With a flat battery, someone must be able to lower an outboard lift with an offset screwdriver. This screw vents both sides of its ram. Depths run from the housing's face:

- Circlip, inner face at 2.2 mm
- 16 mm well, 2.8 to 10.3, with a lead-in to 3.7
- M12 × 1 thread, to 21
- 11 mm chamber, to 28.5: oil under the piston
- 8.5 mm throat, to 34.7: drain to the reservoir at 33
- 6 mm bore, to 43, with a lead-in to 36.4: oil above the piston

Trapped oil reaches 16 MPa below the piston and 12 above. Under the engine's weight it is at most 3.5 MPa, and 123 cm³ must drain in roughly 5 s, not in a rush. The screw must not come out, or leak outward, when open. Salt spray; 1,500 a year.

One screw does three jobs along its length. A 45° cone closes on the throat's rim and shuts off the lifting side. An O-ring on the nose seals the 6 mm bore. Another in the 15.9 mm head keeps oil from the outside.

Closed, the head stands 3 mm below the circlip, so it has three turns. Fully open, its seal is still in the well, while the nose seal has left its bore.

An open cone alone would drop the engine. Below it an 8.45 mm pilot stays in the throat, with a groove 1 mm wide and 0.5 mm deep that opens after the first turn. At 3.5 MPa the mean speed is 0.6 × √(2 × 3.5 MPa / 870 kg/m³), about 54 m/s; through 0.5 mm² that is 27 cm³/s. The 0.025 mm gap round the pilot, only 0.8 mm long when fully open, adds 5 cm³/s of warm oil (30 mPa·s), or 13 if the pilot lies to one side. That makes 3.1 to 3.8 s, quicker than the 5 s asked unless friction in the guides makes up the rest. To be tested.

It is turned from 316 stainless, with cone, thread and seal grooves in one chucking. The groove and a 1.5 mm screwdriver slot are milled, and the screw is blackened.

The slot is only 1 mm deep, because the head's seal groove lies close below it. A slot 1.5 mm deep leaves a web of 0.3 mm, which the seal bends to about 200 MPa at 16 MPa of oil; there 316 begins to yield, and 0.1 mm more depth doubles the stress. At 1 mm the web is 0.8 mm thick and the stress about 200 × (0.3 / 0.8)² = 28 MPa.

CAD program (FreeCAD, mm):

```python
"""Release screw. Its cone shuts the lifting side and its nose the rod side; the pilot between them stays in the throat and meters by its groove."""

import FreeCAD as App
import Part
from FreeCAD import Vector

RELEASE_WELL = (16, 10.3)
RELEASE_TAP = (12, 21)
RELEASE_CHAMBER = (11, 28.5)
RELEASE_THROAT = (8.5, 34.7)
RELEASE_NOSE = (6, 43)
CLIP_T = 1
CLIP_EDGE = 1.2
RELEASE_TURNS = 3
METER_W = 1
METER_DEPTH = 0.5
CAP_D = 46
NECK_D = 10.4
VALVE_PLAY = 0.05
SMALL_GROOVE = (1.15, 2)  # depth and width for a 1.5 mm cord


def turned(profile):
    """A solid of revolution about z from (diameter, z) corners."""
    points = [Vector(d / 2, 0, z) for d, z in profile]
    face = Part.Face(Part.makePolygon(points + points[:1]))
    return face.revolve(Vector(0, 0, 0), Vector(0, 0, 1), 360)


def groove(d, size, z):
    """An O-ring groove (bottom diameter, width) about z, in a face of diameter d, going down."""
    return [(d, z + size[1] / 2), (size[0], z + size[1] / 2), (size[0], z - size[1] / 2), (d, z - size[1] / 2)]


def small_groove(bore_d):
    return bore_d - 2 * SMALL_GROOVE[0], SMALL_GROOVE[1]


RELEASE_RING, RELEASE_HEAD, RELEASE_THREAD, NOSE_RING, RELEASE_TIP = -8, -9.8, (-11.8, -19.5), -37.9, (5.2, -39.7)
RELEASE_TOP, CONE_Z, CONE_D, CONE_L, STEM_D = -CLIP_EDGE - CLIP_T - RELEASE_TURNS, -RELEASE_CHAMBER[1], 9.6, 2, 7
HEAD_D, NOSE_STEM, PILOT_D, PILOT_END = RELEASE_WELL[0] - 0.1, RELEASE_NOSE[0] - 0.1, RELEASE_THROAT[0] - VALVE_PLAY, CONE_Z - RELEASE_TURNS - 1
RELEASE = [(RELEASE_TIP[0] - 0.6, RELEASE_TIP[1]), (RELEASE_TIP[0], RELEASE_TIP[1] + 0.3), *groove(RELEASE_TIP[0], small_groove(RELEASE_NOSE[0]), NOSE_RING)[:0:-1],
           (NOSE_STEM, NOSE_RING + SMALL_GROOVE[1] / 2), (NOSE_STEM, PILOT_END), (PILOT_D - 0.4, PILOT_END), (PILOT_D, PILOT_END + 0.2),
           *[(d, CONE_Z + (d - RELEASE_THROAT[0]) / 2) for d in (PILOT_D, CONE_D)], (CONE_D, CONE_Z + CONE_L), (STEM_D, CONE_Z + CONE_L), (STEM_D, RELEASE_THREAD[1]),
           (RELEASE_TAP[0] - 1.4, RELEASE_THREAD[1]), (RELEASE_TAP[0], RELEASE_THREAD[1] + 0.7), (RELEASE_TAP[0], RELEASE_THREAD[0]), (NECK_D, RELEASE_THREAD[0]),
           (NECK_D, RELEASE_HEAD), (HEAD_D, RELEASE_HEAD), *groove(HEAD_D, small_groove(RELEASE_WELL[0]), RELEASE_RING)[::-1], (HEAD_D, RELEASE_TOP)]
DRIVER_SLOT = (1.5, 1)  # width, depth; leaves 0.8 mm above the head's seal groove


def bar_turned(profile):
    return turned([(0, profile[0][1]), *profile, (0, profile[-1][1])])


def slot(width, depth, z):
    return Part.makeBox(CAP_D, width, 2 * depth, Vector(-CAP_D / 2, -width / 2, z - depth))


def meter_groove():
    """The pilot's metering groove, open at the nose end and round at the cone end."""
    x, r = PILOT_D / 2 - METER_DEPTH, METER_W / 2
    bottom, top = PILOT_END - RELEASE_TURNS, PILOT_END + RELEASE_TURNS - r
    sides = Part.makePolygon([Vector(x, -r, top), Vector(x, -r, bottom), Vector(x, r, bottom), Vector(x, r, top)])
    end = Part.Arc(Vector(x, r, top), Vector(x, 0, top + r), Vector(x, -r, top)).toShape()
    return Part.Face(Part.Wire([*sides.Edges, end])).extrude(Vector(2 * METER_DEPTH, 0, 0))


screw = bar_turned(RELEASE).cut(meter_groove()).cut(slot(*DRIVER_SLOT, RELEASE_TOP))

result = screw
Part.show(result)
```
